This part closes the lower end of a spring balancer's barrel. The springs push on it while a rod slides through it.

Measured upward from the barrel's end face:

- The barrel ends in a ring, 236 mm outside and 203.2 mm inside, with eight M8 threads, 18 mm deep, on a 219.5 mm circle.
- The rod is 38.1 mm in diameter and runs on the axis in a bronze bush, 48 mm outside and 50 mm long, which this part holds.
- Three nested coil springs stand on it, 6 mm above the end face. The innermost is 84 mm inside and the outermost 190 mm outside.
- The springs push with 8.7 to 18.6 kN, changing with every stroke. At 8.7 kN the outermost is still 310 mm short of its free length.
- The innermost spring must stay centred.
- Outdoor-grade paint; oil and dust around it.
- 120 a year.

One turned piece does four jobs: lid, spring seat, spring guide and bush housing.

The flange is 236 mm across and 14 mm thick, to match the ring. Inside it a spigot of 203.1 mm rises 6 mm into the ring's bore. It centres the lid with 0.1 mm of play and makes the plate 20 mm thick where the springs stand.

From there a neck of 78 mm diameter rises to 50 mm. It leaves 3 mm all round inside the inner spring, and 15 mm of wall round the bush. The bush sits on a shoulder at the end face, below which the hole narrows to 40.1 mm and clears the rod by 1 mm.

Eight M8 screws share 18.6 kN, 2.3 kN each. S355 is ample, so the cap is turned, drilled in a jig, stamped and painted.

The springs never push with less than 8.7 kN in service and then have 310 mm still to run, but the screws let go after 16 mm. Whoever undoes them by hand can have the cap shot off down the rod. So its underside is stamped "SPRINGS LOADED: OPEN ONLY IN A PRESS", in 8 mm letters on a 180 mm circle, inside the screw heads. The cap goes on and comes off in a press with at least 320 mm of stroke, which holds it until the springs are slack. The press pushes through a tube that stands inside the letters, so the rod's end has room and the screws can be reached. The eye on the rod's lower end is unscrewed before the cap's screws are touched, and goes back on after they are tight: it is too wide for the hole, and would catch the cap with the springs still loaded.

CAD program (CadQuery, mm):

```python
"""Barrel cap. z = 0 lies on the ring; the springs stand on its spigot."""

import cadquery as cq

CLEAR = {3: 3.4, 4: 4.5, 5: 5.5, 6: 6.6, 8: 9, 10: 11, 12: 13.5, 16: 17.5, 20: 22, 24: 26}
LEAD_IN = 1
BARREL_D = 215.9
BARREL_WALL = 6.35
BARREL_ID = BARREL_D - 2 * BARREL_WALL
BARREL_RING, BARREL_CAP = (236, 36), 14
BARREL_SCREWS = (8, 219.5, 22.5)  # count, pitch circle, start angle
ROD_D = 38.1
SPRINGS = [(190, 18, 15, 1000), (148, 15, 18.5, 930), (106, 11, 26, 920)]  # outside, wire, active coils, free length
BUSH = (48, 50)

SPRING_GUIDE = SPRINGS[2][0] - 2 * SPRINGS[2][1] - 6

ring = cq.Workplane("XY").circle(BARREL_RING[0] / 2).extrude(-BARREL_CAP).edges("%CIRCLE").chamfer(LEAD_IN)
spigot = cq.Workplane("XY").circle((BARREL_ID - 0.1) / 2).extrude(6).faces(">Z").edges().chamfer(LEAD_IN)
guide = cq.Workplane("XY").circle(SPRING_GUIDE / 2).extrude(BUSH[1])

rod_hole = cq.Workplane("XY").circle((ROD_D + 2) / 2).extrude(-BARREL_CAP)
bush_seat = cq.Workplane("XY").circle(BUSH[0] / 2).extrude(BUSH[1])

count, pitch_d, start = BARREL_SCREWS
screw_holes = (
    cq.Workplane("XY")
    .polarArray(pitch_d / 2, start, 360, count)
    .circle(CLEAR[8] / 2)
    .extrude(-BARREL_CAP)
)

# before painting, the underside is stamped SPRINGS LOADED: OPEN ONLY IN A PRESS, in 8 mm letters on a 180 mm circle
lid = ring.union(spigot).union(guide).cut(rod_hole).cut(bush_seat)
lid = lid.faces(">Z").edges().chamfer(LEAD_IN)
# both ends of the rod hole
lid = lid.edges("%CIRCLE").edges(cq.selectors.RadiusNthSelector(0)).chamfer(LEAD_IN)
lid = lid.cut(screw_holes)

result = lid
```
